- The last joint of every finger on a toy hand; its pad meets objects and the thumb.
- Origin on its hinge axis, z toward the tip, -y toward the palm. The pad should lie 7.5 in front of the axis and the end about 30 up.
- Hinge: ears 11.4 apart inside and 1.8 thick, with holes of 3.4, that spring apart by hand force. Ledges behind them, 3 below the axis and out to 6.2, must stop it at 14 degrees of bend. It closes to 58 degrees, where the lower edges of its side walls, rising from z = 3.8 at y = 0 toward z = 8 at y = -7.5, meet the side walls of the segment below.
- Strap: 6 wide, ending in a round crossbar of 2.6 diameter, 10.8 long, centred at y = -3.7, z = 3.2. It is pressed in from the palm side without tools and must stay.
- Forces: up to 67 N from the strap when the finger is blocked; 10 N sideways at the end.
- Fingers are 15 wide; children handle them.
- 800,000 a year.

Holding the strap's crossbar is the hard part. I put two hooks on the hinge's own cross bar, one on each side of the strap, so the pull goes straight into the hinge. Each hook is 2.2 mm thick round a 2.8 mm seat. The crossbar lies on 2.15 mm of each, so 67 N gives 67 / (2 x 2.15 x 2.6) = 6 MPa of pressure.

A brow above the hooks narrows the way in to 2.2 mm, and the 2.6 mm crossbar snaps past it. I expect the hooks to open at about 77 N, which is a thin margin to be tested.

The hinge has two 3.15 mm stubs with short ramps, and a wing that lands on the ledges at 14 degrees. The neck between is 6.5 mm wide.

The rest is a PP cap with 1.2 mm walls, open at the back, with a slanted nose and edges rounded to 3 mm for small hands. The hooks' seats open toward the back too, so the mould's core forms them and no slide is needed.

The model, in CadQuery:

```python
"""Fingertip."""

import math
import cadquery as cq

DRAFT = 1
PLAY = 0.25
FINGER_WIDE = 15
REST = (4, 16, 14)  # bend of each joint from straight, where it stands against its opening stop
FINGER_BACK = 3.5
FINGER_FRONT = 7.5
FINGER_WALL = 1.2
EAR_THICK = 1.8
TIP_PLATE = 8
TIP_HEEL = 3.8
BRIDGE_GAP = 0.4  # a bridge across the back ends so far below the palm-side wall
TIP_LONG, TIP_PAD_END, TIP_NOSE_Y, TIP_NOSE_R, TIP_EDGE = 29.5, 25, 1.8, 3.5, 3
SHUT_OFF = 3  # degrees, at the ends of the palm-side wall
PAST = 7  # further behind or beyond an axis than any side wall reaches
STUB_D = 3.15
STUB_GRIP = 1.6
STUB_RAMP = 0.7
RAMP_ANGLE = 35
BARREL_D, BARREL_PLAY, NECK_FRONT, NECK_BACK = 3.8, 0.15, 1.6, 2.2
BARREL_WIDE = FINGER_WIDE - 2 * (EAR_THICK + BARREL_PLAY)
LEDGE_DROP = 3
LEDGE_BACK = 6.2
WING_TOP = -STUB_D / 2 - 0.1
STRAP_WIDE = 6
TOGGLE_D = 2.6
TOGGLE_AT = (-3.7, 3.2)
HOOK_WALL, HOOK_PLAY, HOOK_MOUTH = 2.2, 0.1, 2.2  # the toggle snaps in between the hooks and a brow above them


def tan(degrees):
    return math.tan(math.radians(degrees))


def mirrored(corners):
    """The corners of a right half, followed by those of the left one."""
    return corners + [(-x, y) for x, y in reversed(corners)]


def across(corners, wide):
    """A side profile through corners (y, z), drawn out across x."""
    return cq.Workplane("YZ", origin=(-wide / 2, 0, 0)).polyline(corners).close().extrude(wide)


def along(half, z0, z1):
    """A cross-section, given by the corners (x, y) of its right half, drawn out from z0 to z1."""
    return cq.Workplane("XY", origin=(0, 0, z0)).polyline(mirrored(half)).close().extrude(z1 - z0)


def drafted(corners, wide):
    """A side profile drawn out across x, so wide at the parting and with draft to both sides of it."""
    heights, narrow = [z for _, z in corners], wide / 2 - 2 * PAST * tan(DRAFT)
    limits = along([(narrow, -2 * PAST), (wide / 2, 0), (narrow, 2 * PAST)], min(heights) - 1, max(heights) + 1)
    return across(corners, 2 * wide).intersect(limits)


def turned(point, degrees):
    """A point (y, z) of a side view, turned about the origin the way a finger bends."""
    (y, z), angle = point, math.radians(degrees)
    return (y * math.cos(angle) - z * math.sin(angle), y * math.sin(angle) + z * math.cos(angle))


def barrel():
    """A pivot's cross bar along x. The front of each stub has a short ramp at its end; the rest is square and carries the load."""
    end = FINGER_WIDE / 2 - EAR_THICK + STUB_GRIP
    ramps = along(
        [
            (end - 2 * STUB_RAMP, -STUB_D / 2 - STUB_RAMP / tan(RAMP_ANGLE)),
            (end, STUB_RAMP / tan(RAMP_ANGLE) - STUB_D / 2),
            (end, STUB_D),
        ],
        -STUB_D,
        STUB_D,
    )
    stubs = cq.Workplane("YZ", origin=(-end, 0, 0)).circle(STUB_D / 2).extrude(2 * end).intersect(ramps)
    return stubs.union(cq.Workplane("YZ", origin=(-BARREL_WIDE / 2, 0, 0)).circle(BARREL_D / 2).extrude(BARREL_WIDE))


def plate_span(z0, z1, wide):
    """All that lies behind the palm-side wall from z0 to z1; it widens toward the back."""
    lean = (FINGER_FRONT + PAST) * tan(SHUT_OFF)
    return across([(-FINGER_FRONT, z0), (PAST, z0 - lean), (PAST, z1 + lean), (-FINGER_FRONT, z1)], wide)


def windows(z0, z1, wall=EAR_THICK):
    """The openings between the side walls beyond both ends of the palm-side wall."""
    half, front = FINGER_WIDE / 2 - wall, FINGER_FRONT + 1
    room = along(
        [(half + front * tan(DRAFT), -front), (half, 0), (half + PAST * tan(DRAFT), PAST)],
        -2 * PAST,
        z1 + 4 * PAST,
    )
    return room.cut(plate_span(z0, z1, FINGER_WIDE))


def wing_corners(bend):
    """The wing of a cross bar whose joint rests at this bend: the front and back corner of its sole, which lies on the ledges, then those of its top."""
    sole = [turned((y, -LEDGE_DROP), -bend) for y in (FINGER_BACK + PLAY, LEDGE_BACK)]
    return [*sole, *[(y + (WING_TOP - z) * tan(bend), WING_TOP) for y, z in reversed(sole)]]


def wing(bend):
    """The opening stop of an outer joint."""
    front, back, top, _ = corners = wing_corners(bend)
    root = [(-0.8, -STUB_D / 2), front, back, top, (NECK_BACK, STUB_D / 2), (0, STUB_D / 2)]
    return across(corners, FINGER_WIDE - 2 * LEDGE_BACK * tan(DRAFT)).union(drafted(root, BARREL_WIDE))


def tongue(heel, end, neck_wide, bend):
    """A segment's cross bar with its wing, its neck, and the bridge from heel to end that ties it to both side walls."""
    half = neck_wide / 2
    neck = (
        cq.Workplane("XZ", origin=(0, -NECK_FRONT, 0))
        .polyline(mirrored([(half, 0), (half, heel + 0.2), (half + 0.1, heel + 0.2), (half + 0.1, end - 0.5)]))
        .close()
        .extrude(-NECK_FRONT - NECK_BACK)
    )
    bridge = across(
        [
            (-NECK_FRONT, heel + 0.9),
            (0, heel),
            (FINGER_BACK, heel + 0.1),
            (FINGER_BACK, end - 0.3),
            (0, end),
            (-NECK_FRONT, end - 0.1),
        ],
        FINGER_WIDE - FINGER_WALL,
    )
    return barrel().union(wing(bend)).union(neck).union(bridge)


def tip_body(inset=0):
    """The fingertip's cap, with a slanted nose; inset, it is the hollow inside."""
    side_view = [
        (PAST, -2 * PAST),
        (PAST, TIP_LONG + 0.2),
        (-TIP_NOSE_Y, TIP_LONG),
        (-FINGER_FRONT, TIP_PAD_END),
        (-FINGER_FRONT, -2 * PAST),
    ]
    profile = cq.Workplane("YZ", origin=(-FINGER_WIDE, 0, 0)).polyline(side_view).close()
    if inset:
        profile = profile.offset2D(-inset, "intersection")
    nose = (
        profile.extrude(2 * FINGER_WIDE)
        .edges("|X")
        .filter(lambda e: e.Center().y < 0 and e.Center().z > 0)
        .fillet(TIP_NOSE_R - inset)
    )

    half, front = FINGER_WIDE / 2 - inset, FINGER_FRONT + 1
    cap = (
        along([(half - front * tan(DRAFT), -front), (half, 0)], -PAST, 2 * TIP_LONG)
        .intersect(nose)
        .edges()
        .filter(lambda e: abs(e.Center().x) > 1 and e.Center().y < -0.1 and e.Center().z > 0)
        .fillet(TIP_EDGE - inset)
    )

    # The back narrows with draft, and the hollow widens
    deep = FINGER_BACK + 0.3 + inset
    spread = deep * tan(DRAFT if inset else -DRAFT)
    parting = cap.faces(">Y").val().outerWire()
    rim = parting.offset2D(spread, "intersection")[0].moved(cq.Location((0, deep, 0)))
    cap = cap.union(cq.Workplane(obj=cq.Solid.makeLoft([parting, rim])))
    if not inset:
        cap = cap.faces(">Y").edges().filter(lambda e: e.Center().z > 0).fillet(0.5)
    return cap


def tip_room():
    return tip_body(FINGER_WALL).intersect(plate_span(TIP_PLATE, 2 * TIP_LONG, FINGER_WIDE))


def hook_seats():
    """The toggle's seat in each hook, and the room between it and the back."""
    seat, inner = TOGGLE_D / 2 + HOOK_PLAY, STRAP_WIDE / 2 + PLAY
    wide = BARREL_WIDE / 2 - inner
    return (
        cq.Workplane("YZ", origin=(inner, *TOGGLE_AT))
        .circle(seat)
        .extrude(wide)
        .polyline([(0, -seat), (PAST, -seat - PAST * tan(DRAFT)), (PAST, seat), (0, seat)])
        .close()
        .extrude(wide)
        .mirror("YZ", union=True)
    )


def hooks():
    # Two hooks on the tip's cross bar, one each side of the strap, and a brow on its neck; the toggle lies between them
    (y, z), seat = TOGGLE_AT, TOGGLE_D / 2 + HOOK_PLAY
    inner, brow, lean = STRAP_WIDE / 2 + PLAY, y - seat + math.sqrt(HOOK_MOUTH**2 - seat**2), PAST * tan(DRAFT)
    top = TIP_PLATE - BRIDGE_GAP - 0.1
    sides = (
        cq.Workplane("XY", origin=(0, 0, -PAST))
        .polyline([(inner, 0), (inner + lean, -PAST), (BARREL_WIDE / 2 - lean, -PAST), (BARREL_WIDE / 2, 0)])
        .close()
        .extrude(2 * PAST)
    )
    above = cq.Workplane("XY").box(2 * BARREL_WIDE, 2 * PAST, PAST).translate((0, y, z + PAST / 2))
    crank = (
        cq.Workplane("YZ")
        .moveTo(y, z)
        .circle(seat + HOOK_WALL)
        .extrude(BARREL_WIDE / 2)
        .polyline([(y - 1, z - seat - HOOK_WALL + 0.2), (-0.8, -STUB_D / 2), (0, 0), (0, z - seat), (y, z)])
        .close()
        .extrude(BARREL_WIDE / 2)
        .cut(above)
        .intersect(sides)
        .mirror("YZ", union=True)
        .cut(hook_seats())
    )
    return crank.union(
        drafted(
            [
                (0, z - seat),
                (y + seat, z - seat / 2),
                (y + seat, z + seat),
                (brow, z + seat),
                (brow, z + seat + 0.6),
                (-NECK_FRONT, top),
                (0, top),
            ],
            2 * inner,
        )
    )


below = across(
    [
        (PAST, TIP_HEEL + 0.6),
        (0, TIP_HEEL),
        (-FINGER_FRONT, TIP_PLATE),
        (-FINGER_FRONT - 1, TIP_PLATE),
        (-FINGER_FRONT - 1, -2 * PAST),
        (PAST, -2 * PAST),
    ],
    2 * FINGER_WIDE,
)
tip = (
    tip_body()
    .cut(below)
    .cut(tip_room())
    .cut(windows(TIP_PLATE, 2 * TIP_LONG, FINGER_WALL))
    .union(tongue(TOGGLE_AT[1] + TOGGLE_D / 2 + HOOK_PLAY, TIP_PLATE - BRIDGE_GAP, STRAP_WIDE + 2 * PLAY, REST[2]))
    .union(hooks())
)

result = tip
```
